A level arm ties the top of a folding laundry rack; you design the latch at its front end. It drops onto a fixed 5 mm steel pin, the datum.

The arm is a 12 × 20 mm tube, 0.4 mm wall, corner radius 4 mm. It ends 38.3 mm behind the pin and has a 5.2 mm cross hole 51 mm behind it, for a rivet.

The pin crosses a hollow bar that rises forward at 44°. You enter through a 7 mm slot in the bar's upper edge, from 17 mm below the pin to 22 mm above, measured along the bar. The bar's cover reaches 12.05 mm above its centre line; its far inner wall lies 9.6 mm below.

The arm pulls backward with 150 N in use and 184 N when overloaded. The latch must click home, open at 40 N or less, and resist about 17 N of lift. If the rack isn't fully raised, the pin sits too far forward, and the latch must not appear shut. We need 200,000 a year.

Tension, a spring and a click in one piece point to glass-filled nylon, PA6-GF30, injection moulded.

A hollow shank, 24 mm long with 2 mm walls, fits inside the arm and takes the rivet. Ahead of it the body continues the tube's outline up to the sloping cover, then becomes a tongue 4.5 mm thick. Its lower edge is bevelled to under 3 mm to find the slot.

The tooth in front of the pin, with its tip rounded, reaches 8.7 mm below the pin's centre. It is undercut by 6°, so the arm's pull holds it down. Over the pin 7.4 mm of material remains, and 184 N gives about 33 MPa there in pull and bending.

Behind the pin, a 3 mm spring finger carries a barb that clicks underneath. Its release force is still to be tested. The heel is 20 mm deep: when the pin is too far forward, it lands on the cover and the arm stands proud.

CAD program (CadQuery, mm):

```python
"""Hook. The catch pin lies along x through the origin; z points to the front and y up."""

from math import cos, radians, sin, tan
import cadquery as cq

TUBE_W, TUBE_T, TUBE_R = 20, 12, 4
TUBE_WALL = 0.4
ANGLE = 44  # of the links when locked
PIN_D = 5
HOLE = 5.2
DRAFT, EDGE = 0.5, 0.8
LEAD = 0.4
HEAD_WALL = 1.5
HEAD_PLAY = 0.55
HOOK_NECK, HOOK_RIVET, HOOK_GAP = 38, 51, 0.6  # from the catch pin to the arm's tube and to its rivet; room at the head
HOOK_SHANK, HOOK_WALL, HOOK_PLAY = 24, 2, 0.15
TONGUE_T, TONGUE_TIP, BEVEL = 4.5, 2, 2.5  # the hook's tongue is bevelled to find the slot
NOSE, TOOTH, UNDERCUT, NOTCH, NOTCH_PLAY = 7, 10.5, 6, 5.1, 0.6
THROAT, HEEL_FRONT, HEEL_BACK, HEEL_DEEP = 1.5, 5.5, 16, 20  # the heel keeps the tooth from dropping behind the pin
FINGER_T, FINGER_ROOT, FINGER_GAP = 3, 16, 1  # the spring finger rises from the heel, and is backed after its gap
BARB, BARB_AT, BARB_RAMP = 0.7, 1.8, 5.5  # about 22 N lift one hook off
SIN = sin(radians(ANGLE))
COS = cos(radians(ANGLE))
HEAD_SKIN = HEAD_PLAY + HEAD_WALL
LINK_EDGE = cq.Plane((0, 0, 0), (1, 0, 0), (0, -COS, SIN))  # the head link's middle as the hook sees it, z toward its lower edge
HOOK_FACE = -TUBE_W / 2 - HEAD_SKIN - HOOK_GAP  # faces the head, measured from LINK_EDGE


def section(inset=0):
    """The outline of the frame tube, set in all round."""
    return cq.Sketch().rect(TUBE_T - 2 * inset, TUBE_W - 2 * inset).vertices().fillet(TUBE_R - inset).reset()


def head_room(offset):
    """All that lies before a plane parallel to the head link."""
    return cq.Workplane(LINK_EDGE).workplane(offset=offset).rect(4 * HOOK_NECK, 4 * HOOK_NECK).extrude(2 * HOOK_NECK)


def hook_core():
    return (
        cq.Workplane("XY", origin=(0, 0, -HOOK_NECK - HOOK_SHANK))
        .placeSketch(section(TUBE_WALL + HOOK_PLAY + HOOK_WALL))
        .extrude(HOOK_NECK + HOOK_SHANK, taper=DRAFT)
        .cut(head_room(HOOK_FACE - HOOK_WALL))
    )


def tongue_outline():
    """Corner: radius. The catch pin lies at the origin, the first number points to the front and the second up."""
    edge, jaw, lean = TUBE_W / 2, NOTCH / 2, tan(radians(UNDERCUT))
    wall, back, tip = -jaw - NOTCH_PLAY, -HEEL_FRONT - FINGER_T, LEAD + EDGE
    return {(-HOOK_NECK, edge): 0, (NOSE + edge * lean, edge): 4, (NOSE - TOOTH / 2 * lean, -TOOTH / 2): 2, (jaw - TOOTH * lean, -TOOTH): 1,  # tooth
            (jaw + jaw * lean, jaw): PIN_D / 2, (wall, jaw): 2, (wall, FINGER_GAP - tip): 0,  # notch; its rear wall takes a push
            (back - FINGER_GAP, FINGER_GAP - tip): 0.5, (back - 2 * FINGER_GAP, -FINGER_ROOT): 0.9, (back, -FINGER_ROOT): 0.9,  # slit
            (-HEEL_FRONT, -2 * BARB_AT): 0.5, (back, -BARB_AT - tip): 0.5, (back, -tip): 0.5,  # finger, and the spur that backs it
            (-jaw + LEAD / 2, -tip): 0, (BARB - jaw, -BARB_AT): 0, (-jaw - BARB, -BARB_RAMP): 0, (-HEEL_FRONT, -FINGER_ROOT): 0,  # barb
            (back + FINGER_GAP, -HEEL_DEEP): 2, (-HEEL_BACK, -HEEL_DEEP): 4, (-HEEL_BACK, -THROAT): 1, (-HOOK_NECK, -THROAT): 0}  # heel


def hook_tongue():
    keel = TUBE_W / 2 - 2 * LEAD
    corners = list(tongue_outline())
    outline = cq.Sketch().polygon(corners + corners[:1])
    for corner, radius in tongue_outline().items():
        if radius:
            outline = outline.vertices(cq.selectors.NearestToPointSelector((*corner, 0))).fillet(radius).reset()
    tongue = cq.Workplane("ZY").placeSketch(outline).extrude(TONGUE_T / 2, both=True)
    bevel = (
        cq.Workplane(cq.Plane((0, 0, 0), (1, 0, 0), (0, SIN, COS)))
        .polyline([(TONGUE_TIP / 2, -keel), (TONGUE_T / 2, BEVEL - keel), (TONGUE_T / 2, -keel)])
        .close()
        .extrude(HOOK_NECK, both=True)
    )
    return tongue.cut(bevel).cut(bevel.mirror("YZ"))


neck = (
    cq.Workplane("XY", origin=(0, 0, -HOOK_NECK))
    .placeSketch(section())
    .extrude(HOOK_NECK)
    .cut(head_room(HOOK_FACE))
)
shank = (
    cq.Workplane("XY", origin=(0, 0, -HOOK_NECK))
    .placeSketch(section(TUBE_WALL + HOOK_PLAY))
    .extrude(-HOOK_SHANK)
)
rivet_hole = cq.Workplane("YZ").center(0, -HOOK_RIVET).circle(HOLE / 2).extrude(TUBE_T, both=True)

result = neck.union(shank).union(hook_tongue()).cut(hook_core()).cut(rivet_hole)
```
